When the wing of our drone is lowered on to the body, a connector on each side has to mate by itself. This part holds the lower half of that connector. Two per aircraft, 200 a year; one design should serve left and right.

Take the plug's centre as datum, with y pointing outboard. The plug's body is 36 mm long (fore and aft) and 14 mm wide, and hangs down through the part. Its flange lies on top, 54 x 18 mm, with M3 threads at ±23 mm along its length. The part hangs from the flat underside of a bar that runs fore and aft from y 17 to 33 mm. The bar has M3 threads at y 25 mm, 16 mm to either side of the plug's centre. The flange's seat is level with the bar's underside.

Allow 100 N of downward push at mating. The plug must be adjustable by a few tenths before it is tightened.

The flange's seat and the bar's underside share one level, so a flat plate does the whole job with no bend. I cut it by laser from 3 mm 6061, 58 x 45 mm, then deburr and anodise it.

The push of 100 N acts 25 mm from the screws in the bar, which gives 2.5 N m. Across that line 51 mm of plate is left between the holes, a section modulus of 77 mm³, so the stress is 33 MPa. The plate is stiff enough to hold the plug up while the wing comes down.

The window is 36.6 x 14.6 mm, 0.3 mm clear of the plug all round. The four screw holes are 3.4 mm for M3. Together they let the plug shift a few tenths to meet its socket before the screws are tightened. The outline is symmetrical fore and aft, so the same plate turned round fits the other side.

The part in FreeCAD (millimetres):

```python
"""Root bracket."""

import FreeCAD as App
import Part
from FreeCAD import Vector

SEAM = 0.3
ROOT_PLUG_X = 11
ROOT_PLUG_Y = 95
ROOT_SCREW_PITCH = 32
ROOT_PLUG = (36, 14, 14)
ROOT_EARS = (46, 5)
ROOT_BRACKET = 3
WING_BOLT_Y = 120
RAIL = (16, 10)
ROOT_SCREW_X = [ROOT_PLUG_X + s * ROOT_SCREW_PITCH / 2 for s in (-1, 1)]


def make_root_bracket():
    """Screwed under a wing rail, with the root plug in its window; y runs outboard from the plug."""
    (long, wide, _), reach = ROOT_PLUG, WING_BOLT_Y - ROOT_PLUG_Y
    length, width = ROOT_EARS[0] + 12, reach + RAIL[0] + 4
    bracket = Part.makeBox(length, width, ROOT_BRACKET, Vector(-length / 2, reach / 2 - 2 - width / 2, 0))
    bracket = bracket.makeFillet(4, [e for e in bracket.Edges if e.BoundBox.ZLength > ROOT_BRACKET / 2])

    window_x, window_y = long + 2 * SEAM, wide + 2 * SEAM
    cuts = [Part.makeBox(window_x, window_y, ROOT_BRACKET + 2, Vector(-window_x / 2, -window_y / 2, -1))]
    for x, y in [(s * ROOT_EARS[0] / 2, 0) for s in (-1, 1)] + [(x - ROOT_PLUG_X, reach) for x in ROOT_SCREW_X]:
        cuts.append(Part.makeCylinder(1.7, ROOT_BRACKET + 2, Vector(x, y, -1)))
    return bracket.cut(cuts)


result = make_root_bracket()
Part.show(result)
```
